Four of these carry the two axles of a small wooden toy rover under its deck, so we need 80,000 a year.

Take the deck's underside as datum, at the middle of the bracket. The deck is 2.5 mm thick and has a lengthwise opening there, 9.6 × 2.6 mm. The axle is 2 mm steel wire, crosswise, 11 mm below the datum. It is plain where it runs in the bracket, but its ends, over which the bracket slides on, are knurled to 2.1 mm. It turns at up to 80 rpm, dry. A wheel hub runs 0.4 mm from the bracket's outer face and may rub on it. The floor is 27 mm below the datum.

A child's hand puts 50 N on the deck, so 12.5 N reaches each bracket. Pupils assemble the kit with one screwdriver. Its 2 × 6 mm screws, with heads up to 5 mm across, can enter from the deck's top.

At 80 rpm the wire can run directly in the wood. Under the hand's 12.5 N the pressure in the hole is 12.5 / (2 × 2.5) = 2.5 MPa, so a bush would only add cost. The bracket is laser-cut from 2.5 mm plywood, whose crossed plies resist splitting at the hole and at the screw. The hole is 2.2 mm, which gives the axle 0.2 mm of play and passes its knurled ends with 0.1 mm to spare.

A tenon 9.5 mm long fills the deck's opening. It is 2.2 mm high and stops 0.3 mm below the deck's top, so the screw head pulls on the deck. The screw cuts into a 1.4 mm slit. Its tip reaches 3.5 mm below the deck, and the slit goes to 4.5 mm. That leaves 5.4 mm of solid wood above the axle hole.

The body is 16.5 mm wide, so a 3.5 mm shoulder on each side of the tenon keeps it square to the deck. It ends 1.7 mm below the hole, 13 mm clear of the floor.

The model, in CadQuery:

```python
"""Axle bracket, drawn flat: y runs up from the deck's underside, z through the plywood from one face."""

import cadquery as cq

ply = 2.5  # set to the measured thickness of each batch; the mortises follow it
tenon_h, tenon_lead = 2.2, 0.4  # the tenon ends below the surface, so that the screw head bears on the mortised plate
slit_w, slit_reach = 1.4, 4.5
axle_hole = 2.2
axle_drop = 11
bracket_w = 16.5
bracket_h = 13.8
bracket_r = 2
bracket_tenon = 9.5
MIN_Y = (True, False, False)


def tenons(body, length, *places):
    """Adds tenons to the body, each along +y of its place, with the slit for its screw."""
    tenon = (
        cq.Workplane("XY")
        .box(length, tenon_h, ply, centered=MIN_Y)
        .edges("|Z and >Y")
        .chamfer(tenon_lead)
    )
    slit = cq.Workplane("XY", origin=(0, -slit_reach, 0)).box(
        slit_w, slit_reach + tenon_h, ply, centered=MIN_Y
    )
    for x, y in places:
        body = body.union(tenon.translate((x, y, 0))).cut(slit.translate((x, y, 0)))
    return body


bracket = (
    cq.Workplane("XY", origin=(0, -bracket_h, 0))
    .box(bracket_w, bracket_h, ply, centered=MIN_Y)
    .edges("|Z and <Y")
    .fillet(bracket_r)
)
bracket = tenons(bracket, bracket_tenon, (0, 0))
bracket = bracket.cut(
    cq.Workplane("XY", origin=(0, -axle_drop, 0)).circle(axle_hole / 2).extrude(ply)
)

result = bracket
```
